The core of a ten-pole servo rotor carries flat-backed magnets, 19 mm wide, 4.5 mm thick and 35 mm long, with their backs 31.5 mm from the axis. They lie in two rows along a 70 mm core, and the rows must be 3 degrees apart to cancel cogging. Design the sheet from which this core is stacked.

It presses on a knurled 36 mm shaft seat with a keyway 6.2 mm wide, whose floor is 15.2 mm from the axis. End rings on both sides have ten evenly spaced 5 mm holes at 28 mm radius, the nearest two 18 degrees either side of the keyway; they can take anything that stands out of the last sheet. The rotor passes on 28.65 N m and turns at up to 3000 rpm; low mass is welcome. We build 20,000 rotors a year.

At 2.8 million a year this is work for a progressive die, in 0.5 mm coated M400-50A; 140 sheets make the 70 mm. Five half-sheared pegs, 2 mm across at 28 mm radius, lock the sheets of each row together, and the last ones end in the rings' holes.

Ten flats carry the magnets. Ribs 0.8 mm high between them leave beds of 19.3 mm, so each magnet finds its place before the glue cures. A 6 mm tab in the bore keys the core to the shaft.

The poles stand 1.5 degrees off that tab. Turning half the stack over puts its poles 1.5 degrees off the other way, so one die gives both rows their 3 degrees. Ten 9 mm holes take about 340 g out of the core. They lie under the pole centres; the flux crosses between the poles, where the iron is still about 15 mm deep.

CAD program (build123d, mm):

```python
"""Rotor lamination."""

from math import atan2, cos, degrees, radians, sin, sqrt
from build123d import *

SHEET = 0.5
INTERLOCK_D = 2
INTERLOCK_H = 0.3
POLES, ROW_OFFSET = 10, 3
CORE_BORE, CORE_FLAT, CORE_RIB, CORE_HOLE, CORE_HOLE_R, ROTOR_INTERLOCK_R = 36, 31.5, 0.8, 9, 24.5, 28
TAB_W, TAB_H = 6, 2.5
MAGNET_W = 19
UP = (Align.CENTER, Align.CENTER, Align.MIN)
CUT = Mode.SUBTRACT


def polar(r, angle):
    return r * cos(radians(angle)), r * sin(radians(angle))


def turned(points, angle):
    """Outline points (x, y, corner radius if any), turned about the origin."""
    c, s = cos(radians(angle)), sin(radians(angle))
    return [(x * c - y * s, x * s + y * c, *r) for x, y, *r in points]


def mirrored(points):
    """A whole outline from its half below the x axis."""
    return [*points, *((x, -y, *r) for x, y, *r in reversed(points))]


def outline(points, plane=Plane.XY):
    """A sketch through points (x, y) or (x, y, corner radius)."""
    if sum(a[0] * b[1] - a[1] * b[0] for a, b in zip(points, [*points[1:], points[0]])) < 0:
        points = points[::-1]
    with BuildSketch() as sketch:
        Polygon(*(p[:2] for p in points), align=None)
        for radius in {p[2] for p in points if len(p) > 2}:
            corners = [Vector(p[:2]) for p in points if p[2:] == (radius,)]
            fillet([v for v in sketch.vertices() if any((Vector(v) - c).length < 1e-4 for c in corners)], radius)
    return plane * sketch.sketch


def at(r, angles, z=0):
    return [(*polar(r, a), z) for a in angles]


POLE_ANGLES = [90 + ROW_OFFSET / 2 + 360 / POLES * k for k in range(POLES)]


def core_points():
    """Ten flats for the magnets, with a rib between each two."""
    bed = mirrored([(CORE_FLAT + CORE_RIB, -MAGNET_W / 2 - 0.15, 0.4), (CORE_FLAT, -MAGNET_W / 2 - 0.15, 0.2)])
    return [p for a in POLE_ANGLES for p in turned(bed, a)]


def tabbed_bore_points():
    """A round bore with one tab at the top, which is the core's key."""
    r, half = CORE_BORE / 2, TAB_W / 2
    start = 90 + degrees(atan2(half, sqrt(r * r - half * half)))
    step = (360 - 2 * (start - 90)) / 6
    arcs = [(*polar(r / cos(radians(step / 2)), start + step * (k + 0.5)), r - 0.02) for k in range(6)]
    return [polar(r, start), *arcs, polar(r, 180 - start), (half, r - TAB_H, 0.5), (-half, r - TAB_H, 0.5)]


ROTOR_INTERLOCKS = at(ROTOR_INTERLOCK_R, [a + 180 / POLES for a in POLE_ANGLES[::2]])

# The strip is bought with its insulating coat
# The poles stand half the row offset off the tab, so the other half of the stack is the same piece turned over.
with BuildPart() as lamination:
    with BuildSketch():
        add(outline(core_points()))
        add(outline(tabbed_bore_points()), mode=CUT)
        with Locations(*at(CORE_HOLE_R, POLE_ANGLES)):
            Circle(CORE_HOLE / 2, mode=CUT)
    extrude(amount=SHEET)
    with Locations(*ROTOR_INTERLOCKS):
        Cylinder(INTERLOCK_D / 2, SHEET + INTERLOCK_H, align=UP)
        Cylinder(INTERLOCK_D / 2, INTERLOCK_H, align=UP, mode=CUT)

result = lamination.part
```
